- Job: catch the latch hook of a drone's folding arm and hold the arm raised.
- Datum: the arm's hinge pin. The raised arm points 17.5° above level.
- Seat: a level plastic face 16.3 above the pin, from 25 to 11 mm inboard of it. Two pilot holes for 2.2 mm screws lie 19.5 inboard, 6.3 either side of the arm's centre.
- Hook: 7.6 wide, on a springy tongue, rising from below square to the arm. Measured along the arm, its catch face is 1 mm outboard of the pin and overhangs by 13°. The tongue's top is 19.1 from the pin, the hook's tip 20.6.
- Load: the 90 g arm at 172 mm pulls the hook outward, 23 N at 3 g.
- The hook's position varies by a few tenths between mouldings.
- Latched at every flight, outdoors. 120,000 a year.

The hook rubs here at every flight and leaves little height, so I use thin sheet: 0.8 mm stainless steel 304, stamped from strip. It doesn't rust and needs no coating.

The plate is 20 mm wide. One half lies flat on the seat; the other is bent up 17.5° to lie parallel to the raised arm, 0.2 mm above the tongue. The hook rises through a window 9.2 mm wide, with 0.8 mm free on each side, and its tip stands 0.5 mm above the plate, so the overhanging face always bears on the edge.

A 3.2 mm bar closes the window on the outboard side. At 23 N over a 9.2 mm span it bends by 26 N mm, which is 19 MPa.

The screw holes are 2.8 mm for 2.2 mm screws. That lets the assembler slide each plate up to its own hook before tightening, which takes up the scatter between mouldings. The plate slides 0.3 mm either way, and the window's outboard edge is drawn to touch a hook of nominal size, so it reaches a hook that sits up to 0.3 mm outboard or inboard. An edge drawn 0.2 mm clear of the hook would reach only 0.1 mm inboard. A hook that sits 0.3 mm inboard would then keep 0.2 mm of play, and the arm would sag by 1.7 mm at 172 mm.

The model, in FreeCAD:

```python
"""Keeper. The catch plate of an arm. Its origin is the underside of the bend, on the seat, 12.5 inboard of the hinge pin and 16.3 above it; x points outboard and z up."""

import math
import FreeCAD as App
import Part
from FreeCAD import Vector

ARM_RISE = 17.5
HINGE_U, HINGE_Z = 88, 210.5
HINGE_DROP = 4.5  # the pin lies this far under the tube's axis
BEND_U = 75.5
BRIDGE_U = 63
KEEPER_T, KEEPER_HALF, KEEPER_BEND_R, KEEPER_SCREW = 0.8, 10, 1, (68.5, 6.3)
KEEPER_HOLE, KEEPER_BAR = 2.8, 3.2  # the wide holes let each keeper be set to its hook
HOOK_X = 1
HOOK_HALF = 4
HOOK_Z = 14.6
HOOK_LEAN = 13  # the catch face overhangs, so that the arm's weight draws the hook in


def sin(a):
    return math.sin(math.radians(a))


def cos(a):
    return math.cos(math.radians(a))


def tan(a):
    return math.tan(math.radians(a))


def polar(angle, u, v=0):
    """The place u out along that bearing and v to the left of it."""
    return u * cos(angle) - v * sin(angle), u * sin(angle) + v * cos(angle)


def side(x, z):
    """A point of the profile, on the plate's -y side."""
    return Vector(x, -KEEPER_HALF, z)


KEEPER_Z = HOOK_Z + 0.2
BRIDGE_TOP = HINGE_Z + (KEEPER_Z + HINGE_DROP - (HINGE_U - BEND_U) * sin(ARM_RISE)) / cos(ARM_RISE)
BEND_X = (BEND_U - HINGE_U) * cos(ARM_RISE) + (BRIDGE_TOP - HINGE_Z) * sin(ARM_RISE)
KEEPER_WINDOW = (-3.2 - BEND_X, HOOK_X + (KEEPER_Z + KEEPER_T - HOOK_Z) * tan(HOOK_LEAN) - BEND_X)  # from the bend; the outboard edge touches a nominal hook
KEEPER_START, KEEPER_END = BRIDGE_U - BEND_U + 1.5, KEEPER_WINDOW[1] + KEEPER_BAR

t = KEEPER_T
outer_r = KEEPER_BEND_R + t
setback = outer_r * tan(ARM_RISE / 2)  # from the bend to where its arcs begin

# The bent strip, seen from the side
under = [
    side(KEEPER_START, 0),
    side(-setback, 0),
    side(-setback + outer_r * sin(ARM_RISE / 2), outer_r - outer_r * cos(ARM_RISE / 2)),
    side(*polar(ARM_RISE, setback)),
    side(*polar(ARM_RISE, KEEPER_END)),
]
top = [
    side(KEEPER_START, t),
    side(-setback, t),
    side(-setback + KEEPER_BEND_R * sin(ARM_RISE / 2), outer_r - KEEPER_BEND_R * cos(ARM_RISE / 2)),
    side(*polar(ARM_RISE, setback, t)),
    side(*polar(ARM_RISE, KEEPER_END, t)),
]
profile = Part.Wire([
    Part.LineSegment(under[0], under[1]).toShape(),
    Part.Arc(under[1], under[2], under[3]).toShape(),
    Part.LineSegment(under[3], under[4]).toShape(),
    Part.LineSegment(under[4], top[4]).toShape(),
    Part.LineSegment(top[4], top[3]).toShape(),
    Part.Arc(top[3], top[2], top[1]).toShape(),
    Part.LineSegment(top[1], top[0]).toShape(),
    Part.LineSegment(top[0], under[0]).toShape(),
])
keeper = Part.Face(profile).extrude(Vector(0, 2 * KEEPER_HALF, 0))

# The window, square to the raised half
window = Part.makeBox(KEEPER_WINDOW[1] - KEEPER_WINDOW[0], 2 * (HOOK_HALF + 0.6), 3,
                      Vector(KEEPER_WINDOW[0], -HOOK_HALF - 0.6, -1))
window = window.makeFillet(0.4, [e for e in window.Edges if e.BoundBox.ZLength > 1])
window = window.rotated(Vector(0, 0, 0), Vector(0, 1, 0), -ARM_RISE)

holes = [Part.makeCylinder(KEEPER_HOLE / 2, t + 2, Vector(KEEPER_SCREW[0] - BEND_U, y, -1))
         for y in (-KEEPER_SCREW[1], KEEPER_SCREW[1])]

result = keeper.cut([window, *holes])
Part.show(result)
```
